A jack sits in a panel opening: a fixed wedge holds the lower edge, and this piece snaps over the front of the upper one. Datum: middle of the jack's front face, y back, z up, mm.

- Panel: upper edge at z 11.25, front face y 8.0, sheet 1.5 to 1.6. The jack enters from behind. The hook must sink below the edge, then stand at least 0.8 above it.
- One finger behind the panel frees it with at most 25 N.
- Housing: slot 12.8 wide, z 8.0 to 8.95, from y 15.75 to its open end at y 19.4, under two lips 10.5 apart. A barb in its floor, 2.4 wide and 0.3 high, has its front face at y 18.4.
- Below the arm: a ridge up to z 8.85 and a hinge bar up to z 9.0, at y 11.8 to 15.0. Ahead of them, under the hook and tip, the jack's top lies at z 8.0.
- The panel pulls the hook forward with 12 N.
- Indoors, -10 to 60 °C; 500,000 a year.

The hook's top at z 12.7 sinks 1.75, to 0.3 under the panel's edge. Over an arm 9.6 long and 0.81 thick at the root, that is 3 x 0.81 x 1.75 / (2 x 9.6²) = 2.3% strain, and nearer 3% because the arm thickens toward the hook; a finger, which presses nearer the root, makes it about 3.5%. Acetal springs back from this, so the latch is injection moulded in it, with a rounded root.

A finger presses behind the panel, about 5.6 from the root, and needs some 20 N.

At rest the arm lies at z 11.6, so the panel keeps it bent by 0.35 and it does not rattle. The hook then stands 1.1 above the edge. Creep at 60 °C is to be tested.

Runners 12.6 wide slide under the lips, and their front ends take the 12 N. They are 0.89 thick, because 0.95, the full height of the slot, would leave no clearance to slide. With this 0.06 the hook can tilt down by 0.06 x 7.75 / 3.55 = 0.13, which still leaves 0.22 of the 0.35 bend. The heel is hollowed, so that it bows over the barb, which then stands behind its edge. If the latch is pressed too far, its tip lands on the jack's top, which is some 0.1 below it when the hook has sunk 1.75. A rib under the arm meets the ridge only if the arm is forced down further; it is cored to two cheeks, which avoids a thick lump.

The part in FreeCAD (millimetres):

```python
"""Panel latch."""

import FreeCAD as App
import Part
from FreeCAD import Vector

EDGE = 0.15
GAP, PLAY = 0.1, 0.2                          # seams and clearances a side; spare way at catches and seats
NOSE_L = 9.7
HOOK_Y = 8.0                                  # wedge and latch bear on the panel's front here
HINGE_Y = 14.4
SEAT_END = 19.4
SLOT_X, SLOT_Y, SLOT_Z = 6.4, 15.75, (8.0, 8.95)   # for the latch's runners
KEEPER_Y = 18.4
LATCH_W, LATCH_TIP, LATCH_TOP, LATCH_BACK = (7.0, 8.6, 10.4), 5.5, 12.7, 11.6   # widths at tip, hook and heel
LATCH_NOSE = (10.3, 10.6)                     # low enough to duck under the panel's edge
LATCH_CREST, LATCH_HEEL, LATCH_END = (17.6, 10.7), 9.5, SEAT_END - GAP
LATCH_RIB = [(13.1, 10.1), (13.1, 9.7), (HINGE_Y, 9.7), (15.0, 10.2)]   # just clears the ridge when pressed
LATCH_ROOT = (17.6, 10.3)
LATCH_T = 0.82
RUNNER_T = 0.89                               # leaves 0.06 under the lips to slide


def symmetric(*edge):
    """One outline from an edge and its mirror image across the middle."""
    return [*edge, *[(-u, v) for u, v in edge[::-1]]]


def prism(points, direction):
    """A closed outline, extruded."""
    return Part.Face(Part.makePolygon([*points, points[0]])).extrude(direction)


root = [(LATCH_ROOT[0], LATCH_ROOT[1] - LATCH_T / 2), (LATCH_ROOT[0], SLOT_Z[0])]
outline = [
    Vector(-LATCH_W[2], y, z)
    for y, z in [
        (LATCH_END, LATCH_HEEL), (LATCH_END, SLOT_Z[0]), *root[::-1], *LATCH_RIB[::-1],
        (LATCH_TIP, LATCH_NOSE[0]), (LATCH_TIP, LATCH_NOSE[1]),
        (HOOK_Y - 3 * EDGE, LATCH_TOP), (HOOK_Y, LATCH_TOP), (HOOK_Y, LATCH_BACK),
        (NOSE_L, LATCH_BACK),
    ]
]
back, heel = outline[-1], outline[0]
crest = Vector(-LATCH_W[2], *LATCH_CREST)

# the arc leaves the crest tangent to the back
tangent = (crest - back).normalize()
span = (heel - crest).Length
chord = (heel - crest).normalize()
middle = crest + (tangent + chord) * (span / 2 / (1 + tangent.dot(chord)))

profile = Part.Wire([
    Part.LineSegment(back, crest).toShape(),
    Part.Arc(crest, middle, heel).toShape(),
    *Part.makePolygon(outline).Edges,
])
latch = Part.Face(profile).extrude(Vector(2 * LATCH_W[2], 0, 0))
latch = latch.makeFillet(PLAY, [
    e for e in latch.Edges
    if abs(e.CenterOfMass.x) < 1 and e.CenterOfMass.y < HOOK_Y - GAP
])
corner = Vector(0, *root[0])
latch = latch.makeFillet(0.4, [min(latch.Edges, key=lambda e: (e.CenterOfMass - corner).Length)])

# it narrows toward the hook
plan = prism(
    [Vector(x, y, 0) for x, y in symmetric(
        *[(w / 2, y) for w, y in zip(LATCH_W, (LATCH_TIP, HOOK_Y, LATCH_END))])],
    Vector(0, 0, LATCH_TOP),
)
latch = latch.common(plan).removeSplitter()
latch = latch.makeFillet(EDGE, [
    e for e in latch.Edges
    if abs(e.CenterOfMass.x) > 1 and e.CenterOfMass.y > HOOK_Y + GAP and e.CenterOfMass.z > LATCH_CREST[1]
])

# the rib is cored out between two cheeks
core_w = LATCH_W[1] / 2 - 0.5
core = prism([Vector(-core_w, y, z) for y, z in LATCH_RIB], Vector(2 * core_w, 0, 0))
latch = latch.cut(core)

# runners under the lips
runners = prism(
    [Vector(x, y, SLOT_Z[0]) for x, y in symmetric(
        (LATCH_W[2] / 2, LATCH_ROOT[0]), (LATCH_W[2] / 2, SLOT_Y),
        (SLOT_X - GAP, SLOT_Y), (SLOT_X - GAP, LATCH_END))],
    Vector(0, 0, RUNNER_T),
)
latch = latch.fuse(runners).removeSplitter()

# the heel is hollowed, so that it bows over the housing's barb
hollow = Part.makeBox(
    LATCH_W[0], SEAT_END - KEEPER_Y + GAP / 2, SLOT_Z[1] - SLOT_Z[0],
    Vector(-LATCH_W[0] / 2, KEEPER_Y - GAP / 2, SLOT_Z[0]),
)
latch = latch.cut(hollow).removeSplitter()

result = latch
Part.show(result)
```
